Two equal gears in a robot's wrist lie too far apart to mesh. This gear sits midway between them and passes the drive on.

- The outer gears have 50 teeth, module 2, a 20° pressure angle and 16 mm of face width. Their axes are 280 mm apart.
- It turns on a ball bearing 20 × 42 × 12 on a fixed pin. The bearing lies 4 to 16 mm from the gear's inner face.
- The gear must stay on its bearing in both directions, and neither the gear nor what holds it there may touch the bearing's inner ring. A 22 mm washer clamps that ring against a 26 mm collar on the pin.
- Peak torque is 23 N m at each outer gear, in both directions. The idler runs at up to 1,350 rpm in oil.
- The cover leaves room for a hub up to 30 mm long in all.
- Each robot has two: 2,000 a year.

The centres settle the teeth. Each outer gear measures 100 mm at the pitch circle, so 280 − 100 = 180 mm is left for the idler, or 90 teeth of module 2. The face is 16 mm wide, like its partners'.

At peak each mesh pushes with 23 / 0.05 = 460 N. That bends the teeth with about 33 MPa, back and forth on every turn. The steel is 16MnCr5, turned, hobbed and case-hardened, with bore and flanks ground.

The bearing's outer ring turns with the gear, so the load travels round it and a loose fit would creep. The seat is held to JS6 and drawn 0.01 mm tight. On one side the ring stops against a shoulder, 4 mm thick with a 37 mm hole, which stays clear of the inner ring. On the other side a circlip in a 44.5 mm groove holds it.

A 56 mm hub, 22 mm long in all, leaves 4 mm of steel beyond the groove.

The part in build123d (millimetres):

```python
"""Idler gear."""

import math
from collections import namedtuple
from build123d import *

FRONT = (1, 0, 0)
LEFT = (0, 1, 0)
UP = (0, 0, 1)
PITCH = {4: 0.7, 5: 0.8, 6: 1, 8: 1.25, 10: 1.5, 12: 1.75, 16: 2}
Turned = namedtuple("Turned", "start outside inside edge", defaults=((), 0.5))
Gear = namedtuple("Gear", "teeth width blank keyed")
Circlip = namedtuple("Circlip", "groove width thick beam lug hole gap")


def polar(radius, angle, centre=(0, 0)):
    return centre[0] + radius * math.cos(math.radians(angle)), centre[1] + radius * math.sin(math.radians(angle))


LIGHT = 0.01
MODULE, BACKLASH = 2, 0.12
KEY_ROOM = 0.3
CROSS_BEARING = (20, 42, 12)
IDLER = Gear(90, 16, Turned(0, ((184, 16), (56, 22)), ((37, 4), (CROSS_BEARING[1] - LIGHT, 22))), None)
CIRCLIP = Circlip(44.5, 1.85, 1.75, 4.1, 5.9, 2.5, 10)  # DIN 472 42 x 1.75; it holds an idler on its bearing
IDLER_GROOVE = (IDLER.blank.inside[0][0], CIRCLIP.groove, IDLER.width, IDLER.width + CIRCLIP.width)


def at(point, way, toward=None):
    """A place whose z points along way, and whose x points along toward."""
    return Location(Plane(point, x_dir=toward or (FRONT if not way[0] else UP if way[1] else LEFT), z_dir=way))


def outline(corners):
    """A polygon of corners (x, y) or (x, y, radius)."""
    with BuildSketch() as sketch:
        Polygon(*[corner[:2] for corner in corners], align=None)
        for x, y, radius in (corner for corner in corners if len(corner) == 3):
            fillet(sketch.vertices().sort_by_distance((x, y, 0))[0], radius)
    return sketch.face()


def half(corners):
    """A half section (radius, z) to revolve about z."""
    return Plane.XZ * outline(corners)


def spun(corners, place=Location()):
    with BuildPart() as part:
        revolve(half(corners), Axis.Z)
    return place * part.solid()


def profile(shape):
    """The half section of a turned shape, outside first, with its outer corners chamfered."""
    def run(steps):
        return [point for (d, end), begin in zip(steps, [shape.start, *(z for _, z in steps)]) for point in ((d / 2, begin), (d / 2, end))]
    corners = run(shape.outside) + run(shape.inside or ((0, shape.outside[-1][1]),))[::-1]
    points = []
    for before, corner, after in zip(corners[-1:] + corners, corners, corners[1:] + corners[:1]):
        convex = (corner[0] - before[0]) * (after[1] - corner[1]) > (corner[1] - before[1]) * (after[0] - corner[0])
        if convex and corner[0]:
            size = min(shape.edge, 0.4 * math.dist(before, corner), 0.4 * math.dist(corner, after))
            points += [tuple(c + (o - c) * size / math.dist(other, corner) for c, o in zip(corner, other)) for other in (before, after)]
        else:
            points.append(corner)
    return points


def tube(inner, outer, start, end):
    return ((inner / 2, start), (outer / 2, start), (outer / 2, end), (inner / 2, end))


def pitch_of(holes):
    return holes.fine or PITCH[holes.d]


def tap_drill(holes):
    return round(holes.d - pitch_of(holes), 1)


def drill(patterns):
    """Cuts plain, counterbored and tapped holes, each ending in the drill's point."""
    tools = []
    for holes in patterns:
        r = (tap_drill(holes) if 0 < holes.thread < holes.depth else holes.d) / 2
        mouth = [(holes.sink[0] / 2, 0), (holes.sink[0] / 2, -holes.sink[1]), (r, -holes.sink[1])] if holes.sink else [(holes.d / 2, 0)]
        if holes.edge:
            mouth[:1] = (mouth[0][0] + holes.edge, 0), (mouth[0][0], -holes.edge)
        thread = [(holes.d / 2, -holes.thread), (r, -holes.thread)] if r < holes.d / 2 else []
        tool = spun([(0, 0), *mouth, *thread, (r, -holes.depth), (0, -holes.depth - holes.point * r)])
        tools += [at(point, holes.way) * tool for point in holes.points]
    add(tools, mode=Mode.SUBTRACT)


def keyway(bore, key, start, end):
    with Locations((0, 0, start)):
        Box(bore / 2 + key[1] + KEY_ROOM, key[0], end - start, align=(Align.MIN, Align.CENTER, Align.MIN), mode=Mode.SUBTRACT)


def half_tooth(module, teeth, radius, backlash=BACKLASH):
    """Half the angle that a 20 degree involute tooth spans at radius."""
    pressure, pitch = math.radians(20), module * teeth / 2
    local = math.acos(min(1, pitch * math.cos(pressure) / radius))
    return math.degrees((math.pi * module / 2 - backlash) / (2 * pitch) + math.tan(pressure) - pressure - math.tan(local) + local)


def spur_teeth(teeth, module=MODULE, backlash=BACKLASH, tip=1.05):
    """The outline of a spur gear or spline with a tooth on +x; its tips reach just past the blank."""
    pitch = module * teeth / 2
    flank = [(r, half_tooth(module, teeth, r, backlash)) for r in (pitch - 1.25 * module, pitch, pitch + tip * module)]
    edges = []
    for middle in (k * 360 / teeth for k in range(teeth)):
        rising, falling = [polar(r, middle - a) for r, a in flank], [polar(r, middle + a) for r, a in flank[::-1]]
        edges += [Edge.make_three_point_arc(*rising), Edge.make_line(rising[-1], falling[0]), Edge.make_three_point_arc(*falling),
                  Edge.make_line(falling[-1], polar(flank[0][0], middle + 360 / teeth - flank[0][1]))]
    return Face(Wire(edges))


def spur_gear(gear, holes=()):
    bore, length = gear.blank.inside[-1]
    with BuildPart() as part:
        revolve(half(profile(gear.blank)), Axis.Z)
        extrude(spur_teeth(gear.teeth), length, dir=UP, mode=Mode.INTERSECT)
        if gear.keyed:
            keyway(bore, gear.keyed, 0, length)
        if holes:
            drill(holes)
    return part.part


with BuildPart() as part:
    add(spur_gear(IDLER))
    revolve(half(tube(*IDLER_GROOVE)), Axis.Z, mode=Mode.SUBTRACT)

result = part.part
```
